This is the plate between a lifting arm and its vertical guide; its datum is the arm's centre height on the column's centreline (y across, z up). Behind it are four rail blocks at y = ±58, z = -50 and 200, each with M6 threads 8 mm deep on a 35 mm square, and a screw-nut housing with M8 threads at y = ±26, z = 72 and 92. In front, the arm's root, 101.6 mm high, has M12 clearance holes at y = ±95, z = ±30 and 8 mm dowel holes at y = ±95, z = 0. A drag chain's end, with two holes for M4, hangs behind at y = 94, z = 75 and 93. End buffers at y = ±34 must meet the plate at z = -101 and 251. Limit sensors with their faces at y = -88 sense 5 mm sideways, and must respond 30 mm before the buffers, when they stand at z = -149 and 299. The arm tilts the plate with about 1,450 N·m. Yearly need: 60.

All four blocks must lie in one plane or the rails will bind. The plate is therefore plasma cut from S355 and faced on both sides to 18 mm.

The tilting moment gives 1,450 / 0.25 = 5.8 kN at the upper pair of blocks. Just above the arm's root, 149 mm lower, the plate bends with 865 N·m. At 220 mm wide and 18 mm thick that is about 73 MPa.

Screws for blocks and housing are sunk from the front, so the arm's root can lie flat. The root's M12 screws find threads through the full 18 mm. Two pressed 8 mm dowels fix its position.

Two horns, 19 mm wide and 48 mm long, grow from one edge. Their sides pass the sensors at 3 mm, so no separate flags need setting. A 50 × 100 mm window lies between the upper blocks.

The model, in FreeCAD:

```python
"""Carriage plate."""

import math
import FreeCAD as App
import Part
from FreeCAD import Vector

PITCH = {3: 0.5, 4: 0.7, 5: 0.8, 6: 1.0, 8: 1.25, 10: 1.5, 12: 1.75, 16: 2.0}
CORE = {3: 2.5, 4: 3.3, 5: 4.2, 6: 5.0, 8: 6.8, 10: 8.5, 12: 10.2, 16: 14.0}
CLEAR = {3: 3.4, 4: 4.5, 5: 5.5, 6: 6.6, 8: 9.0, 10: 11.0, 12: 13.5, 16: 17.5}
SINK = {3: 6.5, 4: 8, 5: 10, 6: 11, 8: 15, 10: 18, 12: 20}
DRILL_POINT = 140
FRONT = Vector(-1, 0, 0)
BACK = Vector(1, 0, 0)
SIDES = (-1, 1)


def holes(d, depth, way, at, through=True):
    """Equal holes that start at the points `at` and run along `way`."""
    length = depth + 0.01 + 0.01 * through
    return [Part.makeCylinder(d / 2, length, p - way * 0.01, way) for p in at]


def tapped(m, depth, way, at, through=False):
    tools = holes(m, depth, way, at, through)
    if not through:
        r, end = CORE[m] / 2, depth + 3 * PITCH[m]
        point = r / math.tan(math.radians(DRILL_POINT / 2))
        tools += holes(CORE[m], end, way, at, False)
        tools += [Part.makeCone(r, 0, point, p + way * end, way) for p in at]
    return tools


def sunk(m, depth, way, at, sink):
    return holes(CLEAR[m], depth, way, at) + holes(SINK[m], sink, way, at, False)


def tight(d, depth, way, at):
    """Holes for pressed dowels, made with an undersize reamer."""
    return holes(d - (0.02 if d < 10 else 0.03), depth, way, at)


def grid(dx, dy, x=0, y=0):
    return [(x + a * dx / 2, y + b * dy / 2) for a in SIDES for b in SIDES]


def at_x(x, points):
    return [Vector(x, y, z) for y, z in points]


ARM_LOW = 606
ARM_HIGH = 1606
RAIL_X = -41
RAIL_Y = 58
RUNNER_H = 40
RUNNER_BOLTS = 35
RUNNER_ROWS = (-50, 200)
PAD_Z0 = 415
SUPPORT_W = 156
LOWER_Z0 = PAD_Z0
LOWER_H = 80
UPPER_Z0 = 1867
BUFFER_H = 10
SENSOR = (16, 10, 34)
SENSOR_GAP = 3
CARRIAGE_BACK, CARRIAGE_T = RAIL_X - RUNNER_H, 18  # faced on both sides
CARRIAGE_FRONT = CARRIAGE_BACK - CARRIAGE_T
CARRIAGE_Z0, CARRIAGE_Z1 = LOWER_Z0 + LOWER_H + BUFFER_H - ARM_LOW, UPPER_Z0 - BUFFER_H - ARM_HIGH
HORN_Y, HORN_L = -SUPPORT_W / 2 - SENSOR[1] - SENSOR_GAP, 48  # a horn passes each limit sensor 30 mm before the buffers; from full speed the drive brakes in 24
CARRIAGE_PLAN = [(-110, CARRIAGE_Z0 - HORN_L, 5), (HORN_Y, CARRIAGE_Z0 - HORN_L, 5), (HORN_Y, CARRIAGE_Z0, 5), (110, CARRIAGE_Z0, 12), (110, 112, 12), (86, 140, 12),
                 (86, CARRIAGE_Z1, 8), (HORN_Y, CARRIAGE_Z1, 5), (HORN_Y, CARRIAGE_Z1 + HORN_L, 5), (-110, CARRIAGE_Z1 + HORN_L, 5)]  # y, z
CARRIAGE_WINDOW = (50, 100, 175)
NUT_Z = 40
HOUSING_BOLTS = grid(52, 20, 0, NUT_Z + 42)
CHAIN_Y = 102
CHAIN_START = 105
CHAIN_SCREWS = (12, 30)
CHAIN_SCREW_Y = 8
ROOT_BOLTS = grid(190, 60)
ROOT_DOWELS = [(-95, 0), (95, 0)]
ROOT_DOWEL_D = 8


def bends(plan, x):
    """The arc that rounds each corner of a plan."""
    corners = at_x(x, [(y, z) for y, z, r in plan])
    arcs = []
    for k, here in enumerate(corners):
        r = plan[k][2]
        a = (here - corners[k - 1]).normalize()
        b = (corners[(k + 1) % len(corners)] - here).normalize()
        turn = a.getAngle(b)
        run = r * math.tan(turn / 2)
        middle = here + (b - a).normalize() * (r / math.cos(turn / 2) - r)
        arcs.append((here - a * run, middle, here + b * run))
    return arcs


def outline(plan, x):
    """The face of a plan with its corners rounded."""
    arcs = bends(plan, x)
    edges = []
    for arc, following in zip(arcs, arcs[1:] + arcs[:1]):
        edges.append(Part.Arc(*arc).toShape())
        edges.append(Part.LineSegment(arc[2], following[0]).toShape())
    return Part.Face(Part.Wire(edges))


RUNNER_SCREWS = [p for s in SIDES for z in RUNNER_ROWS for p in grid(RUNNER_BOLTS, RUNNER_BOLTS, s * RAIL_Y, z)]
RUNNER_SINKS = sunk(6, CARRIAGE_T, BACK, at_x(CARRIAGE_FRONT, RUNNER_SCREWS), 9)
HOUSING_SINKS = sunk(8, CARRIAGE_T, BACK, at_x(CARRIAGE_FRONT, HOUSING_BOLTS), 8.5)
ROOT_SEAT = tapped(12, CARRIAGE_T, BACK, at_x(CARRIAGE_FRONT, ROOT_BOLTS), True)
MOVING_END_HOLES = tapped(4, 12, FRONT, [Vector(CARRIAGE_BACK, CHAIN_Y - CHAIN_SCREW_Y, CHAIN_START - z) for z in CHAIN_SCREWS])
CARRIAGE_HOLES = RUNNER_SINKS + HOUSING_SINKS + ROOT_SEAT + tight(ROOT_DOWEL_D, CARRIAGE_T, BACK, at_x(CARRIAGE_FRONT, ROOT_DOWELS)) + MOVING_END_HOLES

plate = outline(CARRIAGE_PLAN, CARRIAGE_FRONT).extrude(BACK * CARRIAGE_T)

width, height, window_z = CARRIAGE_WINDOW
window_plan = [(-width / 2, window_z - height / 2, 15), (width / 2, window_z - height / 2, 15),
               (width / 2, window_z + height / 2, 15), (-width / 2, window_z + height / 2, 15)]
window = outline(window_plan, CARRIAGE_FRONT - 1).extrude(BACK * (CARRIAGE_T + 2))

plate = plate.cut(window)
plate = plate.cut(CARRIAGE_HOLES)

result = plate.removeSplitter()
Part.show(result)
```
